A free-running grooved wheel guides a robot's carriage on a round rail, and this axle carries it: 200 a year, two in each robot. Take the rail's centre plane as the datum. The wheel's 12 mm bore ends 35 mm outboard, and an M5 set screw 29 mm outboard locks it to the axle. Inboard, the axle turns in two sealed flange bearings of 12 mm bore, which grip it with grub screws. Their middles are 35 and 77 mm from the datum, and the far one ends at 87 mm. The rail pushes on the wheel with about 210 N at the datum. It must slide in through bearings and wheel by hand, and live in dew and dust. It may stand out up to 5 mm past the far bearing.

The wheel overhangs its nearer bearing by 35 mm, so the axle bends there with 210 x 35 = 7.4 N m. On a 12 mm bar that is 7400 / 169 = 44 MPa, reversed with every turn, which stainless 303 carries easily. It also needs no coating that would spoil the fit.

I grind the bar to 11.98 mm over its full length, a slip fit in all three bores. There is no shoulder, because the grub screws and the set screw fix it lengthwise. It runs from 34 mm outboard to 90 mm inboard, 124 mm in all.

One flat, 5 mm from the axis, takes the wheel's set screw. It runs from 2 to 17 mm from the outboard end. The screw lands at 5 mm, and any burr that it raises stays below the round, so the wheel still pulls off. Both ends are chamfered 0.5 mm.

The part in CadQuery (millimetres):

```python
"""Spool axle. Its outboard end is at z = 0 and +z runs inboard, so the rail's centre plane is at z = 34."""

import cadquery as cq

LEAD_IN = 0.5
BORE, SHAFT_D = 12, 11.98  # H7 bore; slip fit
FLAT = 5  # from a shaft's axis to its flat
SPOOL_AXLE_L = 124
WHEEL_FLAT = (2, 17)


def shaft(length, flats=()):
    """Ground bar from z = 0, with flats toward +x."""
    bar = cq.Workplane("XY").circle(SHAFT_D / 2).extrude(length).faces("<Z or >Z").edges().chamfer(LEAD_IN)
    for start, end in flats:
        bar = bar.cut(
            cq.Workplane("XY", origin=(FLAT, 0, start)).box(BORE, BORE, end - start, centered=(False, True, False))
        )
    return bar


def make_spool_axle():
    return shaft(SPOOL_AXLE_L, [WHEEL_FLAT])


result = make_spool_axle()
```
